Design a 12-inch (305 mm) cymbal for a hand-drum player's stand. It gives bright accents under a stick and has to look right from the front.

It lies on a felt ring 40 mm across, around a plastic sleeve of 10.9 mm. Nothing clamps it: it rocks over the felt's edge by up to 15° and its own weight brings it back, so it must sit steadily on the felt. The sleeve's clearance in the hole should be at least 1 mm on diameter. Players swap cymbals between stands, so keep to the usual 12 mm hole.

Strokes near the rim are about 20 N. Hands, sweat and damp air will reach it. Weight matters, because the set is carried: stay under 0.5 kg. The run is 10,000 a year.

Brass sheet rings, presses well and has the colour people expect. I use C260, 0.7 mm thick, which comes to about 0.44 kg. The sheet is blanked and pressed, the hole pierced last so that forming can't stretch it, and the disc polished and lacquered against hands and damp.

The middle is a crown 40 mm across, level apart from one low ring, so the whole felt carries it. The 12 mm hole is 1.1 mm wider than the sleeve.

From the crown a low bell runs down to a radius of 52 mm. Beyond it a nearly flat band runs out to 68 mm, and from there a shallow bow falls to a narrow band at the rim, which slopes at about 13°. The underside rises only 23 mm in all, which keeps the draw shallow enough for a press.

Eleven tone rings, 3 mm wide and 0.35 mm high, and five small dimples are pressed in with the form, so they need no extra operation.

The part in CadQuery (millimetres):

```python
"""Cymbal."""

import math

import cadquery as cq

CYMBAL_D = 305
CYMBAL_T = 0.7
CYMBAL_HOLE = 12  # fits the usual M8 stud with its sleeve
CROWN, BELL, BELL_FOOT, BOW, BAND = (20, 23), (29, 21), (52, 13), (68, 12), (144, 2)
BOW_R = 600
RINGS, RING_W, RING_H = (15, 27, 50, 58, 65, *range(77, 138, 12)), 3, 0.35  # tone rings, pressed with the form
DIMPLES, DIMPLE_AT, DIMPLE_D, DIMPLE_H, DIMPLE_START = 5, 95, 6, 0.7, -17

# start, end and sagitta of each piece, from the axis outwards
PROFILE = (
    ((0, CROWN[1]), CROWN, 0),
    (CROWN, BELL, 0.3),
    (BELL, BELL_FOOT, 0.8),
    (BELL_FOOT, BOW, 0),
    (BOW, BAND, BOW_R - math.sqrt(BOW_R**2 - math.dist(BOW, BAND) ** 2 / 4)),
)


def arc_radius(width, height):
    """Radius of the arc with this chord and sagitta."""
    return (width**2 / 4 + height**2) / (2 * height)


def swelling(at, width, height):
    """Centre and radius of the circle that stands this wide and high out of the profile, this far from the axis."""
    radius = arc_radius(width, height)
    (x0, y0), (x1, y1), sagitta = next(piece for piece in PROFILE if piece[0][0] <= at <= piece[1][0])
    chord = math.hypot(x1 - x0, y1 - y0)
    nx, ny = (y0 - y1) / chord, (x1 - x0) / chord
    if sagitta:
        bend = arc_radius(chord, sagitta)
        cx = (x0 + x1) / 2 + nx * (sagitta - bend)
        cy = (y0 + y1) / 2 + ny * (sagitta - bend)
        y = cy + math.sqrt(bend**2 - (at - cx) ** 2)
        nx, ny = (at - cx) / bend, (y - cy) / bend
    else:
        y = y0 + (y1 - y0) * (at - x0) / (x1 - x0)
    return (at + nx * (height - radius), y + ny * (height - radius)), radius


def cymbal_face(rise=0.0, reach=CYMBAL_D / 2):
    """The solid under a face of the cymbal that lies this far above its underside."""
    slope = BAND[1] / (CYMBAL_D / 2 - BAND[0])
    rim = (reach, (CYMBAL_D / 2 - reach) * slope)

    outline = cq.Workplane("XZ").moveTo(0, CROWN[1])
    for _, end, sagitta in PROFILE:
        outline = outline.sagittaArc(end, sagitta) if sagitta else outline.lineTo(*end)
    outline = outline.lineTo(*rim).lineTo(reach, -CROWN[1]).lineTo(0, -CROWN[1]).close()

    # a thin plate with the section of the form, whose face is then revolved
    centres = [swelling(at, RING_W, RING_H)[0] for at in RINGS]
    rings = cq.Workplane("XZ").pushPoints(centres).circle(arc_radius(RING_W, RING_H)).extrude(1)
    plate = outline.extrude(1).union(rings)
    form = plate.faces(">Y").wires().toPending().revolve(360, (0, 0, 0), (0, 1, 0), combine=False)

    centre, radius = swelling(DIMPLE_AT, DIMPLE_D, DIMPLE_H)
    dimples = (
        cq.Workplane("XY", origin=(0, 0, centre[1]))
        .polarArray(centre[0], DIMPLE_START, 360, DIMPLES)
        .sphere(radius, direct=(0, 1, 0), combine=False)
    )
    return form.union(dimples).translate((0, 0, rise))


cymbal = (
    cymbal_face(CYMBAL_T)
    .cut(cymbal_face(reach=CYMBAL_D / 2 + 1))
    .cut(cq.Workplane("XY").cylinder(4 * CROWN[1], CYMBAL_HOLE / 2))
)

result = cymbal
```
